Design the lever that locks a server slide when it is fully drawn out. It lies on the moving member and catches a post on the member that stays behind. Datum (mm): pivot centre, y toward the rear, z from the face it lies on.
- Pivot: 4 mm shoulder. Rest: a 4 mm pin at x −5.5, y 11, 1.5 high.
- Post when locked: x −10.7 to −9.7, y 30 to 38, hanging down to z 0.4. Hold it against 200 N both ways.
- The post must slip in by itself from either direction along y, also when the slide is drawn out briskly.
- Walls at x −12.07 and 4.07; ceiling at z 3.4, but 1.9 from x −10.6 to −8.6.
- A 1 mm spring wire, hooked in near x −1.4, y 17.7, presses toward −x.
- One finger, reaching no further back than y 25, releases it with under 25 N.
- 60,000 a year, 1,500 operations each.

A flat lever in 1.5 mm steel fits under the ceiling with room for a finger tab. It is stamped from DC01 in a progressive die, then case hardened, because its ramps rub on the post at every use.

A notch takes the post, with a tooth in front and a hook behind. It is 3 mm longer than the post, so the hook has time to drop when the slide comes out fast. The hook's wall leans slightly, so a pull draws it in. Both walls slant, so the 200 N bears on one edge of the post, 1.15 mm high, which is another reason for the hard case.

Ramps at about 25° in front and 32° at the rear let the post push the lever aside from either direction.

The finger tab starts 14 mm from the pivot and is 6.5 mm long. It is turned up 52°, which puts its top at z 3.05. A slot of 3.2 × 1.5 mm takes the spring's hook.

CAD program (CadQuery, mm):

```python
"""Latch."""

import cadquery as cq
from math import atan2, cos, degrees, hypot, radians, sin

PASS = 0.3  # room between pieces that pass or enter each other
SLOT_T = 1.1  # width of the slot that is punched beside the finger tab, in thicknesses
PLATE_T = 1
PLATE_R = 0.5
PLATE_HALF = 5.2
POST_Y = (3, 11)
POST_X = PLATE_HALF + PLATE_R
LEVER_T = 1.5
LEVER_HOLE = 4.2
LATCH_X = 4
LATCH_AHEAD = 27
NOTCH_PLAY, HOOK_FRONT, HOOK_REAR = 3, 1.2, 2  # the play gives the rear hook time to drop when the chassis comes out fast
PIN_AT = (-5.5, 11)  # the pin that it rests on
BOSS_R = 3.6
GRIP_Y, GRIP_L, GRIP_SKEW, GRIP_LEG, GRIP_RISE = 14, 6.5, 8, 1.6, 52  # the tab for the finger, turned up as far as passes through the slide
LEVER_R = 0.75  # inside radius of the finger tab's bend
NOTCH_FRONT = hypot(LATCH_X + POST_X, LATCH_AHEAD + POST_Y[0] - NOTCH_PLAY)  # the two radii about the pivot place the ends of the walls, which are straight
NOTCH_REAR = hypot(LATCH_X + POST_X + PLATE_T, LATCH_AHEAD + POST_Y[1]) + 0.03
UNDERCUT = 0.07  # the rear wall leans, so that a pull draws the hook in
LATCH_LEG = 16
LATCH_SLOT = (-1.15, LATCH_LEG + 1, 3.2, LEVER_T)  # x, y, length, width
SHOULDER_D = 4


def bent_tab(t, r, width, leg, angle):
    """A bend with its leg: it starts on the underside of a sheet at the origin, runs toward +x and turns up."""
    return (
        cq.Workplane("YZ")
        .center(0, t / 2)
        .rect(width, t)
        .revolve(angle, (0, r + t / 2), (-1, r + t / 2))
        .faces(">X")
        .workplane(centerOption="CenterOfMass")
        .rect(width, t)
        .extrude(leg)
    )


def on_arc(r, x):
    return x, (r * r - x * x) ** 0.5


def ahead(start, mm, angle):
    """The point so far from start, at an angle from +y toward -x."""
    return start[0] - mm * sin(radians(angle)), start[1] + mm * cos(radians(angle))


rest = PIN_AT[0] + SHOULDER_D / 2
notch, tooth, hook = (-LATCH_X - POST_X - past for past in (-2 * PASS, HOOK_FRONT, HOOK_REAR))
GRIP_END, relief = (ahead((rest, GRIP_Y), mm, GRIP_SKEW) for mm in (GRIP_L, GRIP_L + SLOT_T * LEVER_T))
GRIP = GRIP_END, (rest, GRIP_Y)
LATCH = [(rest, -BOSS_R, 3.4), (BOSS_R, -BOSS_R, 3.4), (BOSS_R, 2.4, 3), (1, 4.6, 1.5), (2.3, 19, 5), (0.45, 49, 0.8), (-7, 49, 1.5), (hook, 41.5, 1.5),
         (*on_arc(NOTCH_REAR - UNDERCUT, hook), 0.3), (*on_arc(NOTCH_REAR + 2 * UNDERCUT, notch), 0.5), (*on_arc(NOTCH_FRONT, notch), 0.5),
         (*on_arc(NOTCH_FRONT, tooth), 0.3), (*ahead(relief, 4, 90 + GRIP_SKEW), 1), (*relief, 1), *[(*p, 0) for p in GRIP]]


def lever(outline, slot):
    blank = cq.Workplane("XY").polyline([p[:2] for p in outline]).close().extrude(LEVER_T)
    for x, y, r in outline:
        if r:
            blank = blank.edges(cq.selectors.NearestToPointSelector((x, y, LEVER_T / 2))).fillet(r)
    openings = (
        cq.Workplane("XY")
        .circle(LEVER_HOLE / 2)
        .moveTo(*slot[:2])
        .slot2D(*slot[2:], 90)
        .extrude(LEVER_T)
    )
    return blank.cut(openings)


def lever_tab(root, leg, angle):
    """A tab bent from the edge between two corners of a lever's outline."""
    (x0, y0), (x1, y1) = root
    return (
        bent_tab(LEVER_T, LEVER_R, hypot(x1 - x0, y1 - y0), leg, angle)
        .rotate((0, 0, 0), (0, 0, 1), degrees(atan2(x0 - x1, y1 - y0)))
        .translate(((x0 + x1) / 2, (y0 + y1) / 2, 0))
    )


result = lever(LATCH, LATCH_SLOT).union(lever_tab(GRIP, GRIP_LEG, GRIP_RISE))
```
